- One sheet of a brushless motor's stator. The stack is 20 mm long, and 20,000 sheets are needed a year, 40 in each motor.
- Datum: the motor's axis.
- Inside turns a ten-pole magnet, 26.4 mm across, at 2,940 rpm. It must never touch.
- Outside is an aluminium bore of 53 mm, in which the stack is bonded.
- Twelve coils, each of 22 turns of 0.71 mm wire, are wound in place by a needle that needs a 1.8 mm lane between coils.
- A 2 mm pin enters radially from the housing at 180°, to 25.4 mm from the axis, and sets the stack's angle.
- Sheets must line up with each other and be insulated from each other.

Ten poles at 2,940 rpm reverse the field at 245 Hz, so the core is built of thin sheet to limit eddy currents. M400-50A, 0.5 mm thick, gives forty sheets to a stack. At 20,000 a year a progressive die pays, and self-bonding sheet needs no rivets.

The bore is 28 mm, for an air gap of 0.8 mm. The outside is 52.95 mm, which leaves room for adhesive. Twelve teeth, 3.6 mm wide, carry one coil each. The slots open 2 mm at the bore to let the needle in. Behind the middle of each slot 2.0 mm of iron remains.

A notch 2.1 mm wide lines up the sheets on a keyed mandrel and later takes the pin. It lies behind a tooth, where the iron is deepest, and its floor, 25.2 mm from the axis, clears the pin's end.

CAD program (build123d, mm):

```python
"""Lamination."""

import math
from build123d import *

GLUE = 0.05
STATOR_D = 53
STATOR_BORE = 28
LAMINATION_T = 0.5
SLOTS = 12
TOOTH_W, SLOT_MOUTH, TOOTH_NECK, SLOT_FLOOR = 3.6, 2, 15.3, 23.6
NOTCH_W = 2.1
NOTCH_DEPTH = 1.3


def slot_corners(inset=0):
    """One side of a slot that lies along +x, from the tooth's neck to the middle of the slot's floor."""
    half = 180 / SLOTS
    flank = [Vector(u, TOOTH_W / 2 + inset).rotate(Axis.Z, -half) for u in (TOOTH_NECK, SLOT_FLOOR - inset)]
    return [(p.X, p.Y) for p in flank] + [((SLOT_FLOOR - inset) / math.cos(math.radians(half)), 0)]


def both_sides(side):
    return side + [(x, -y) for x, y in side[::-1] if y]


SLOT = both_sides([(STATOR_BORE / 2 - 1, -SLOT_MOUTH / 2), (STATOR_BORE / 2 + 0.75, -SLOT_MOUTH / 2), *slot_corners()])
SLOT_ANGLES = [(k + 0.5) * 360 / SLOTS for k in range(SLOTS)]
NOTCH = both_sides([(-STATOR_D / 2 - 0.5, -NOTCH_W / 2), (NOTCH_DEPTH - STATOR_D / 2, -NOTCH_W / 2)])


def stator_outline(outside, bore):
    with BuildSketch() as outline:
        Circle(outside / 2)
        Circle(bore / 2, mode=Mode.SUBTRACT)
        with PolarLocations(0, SLOTS, SLOT_ANGLES[0]):
            Polygon(*SLOT, align=None, mode=Mode.SUBTRACT)
    return outline.sketch


with BuildPart() as part:
    extrude(stator_outline(STATOR_D - GLUE, STATOR_BORE), LAMINATION_T)
    with BuildSketch():
        Polygon(*NOTCH, align=None)
    extrude(amount=LAMINATION_T, mode=Mode.SUBTRACT)

result = part.part
```
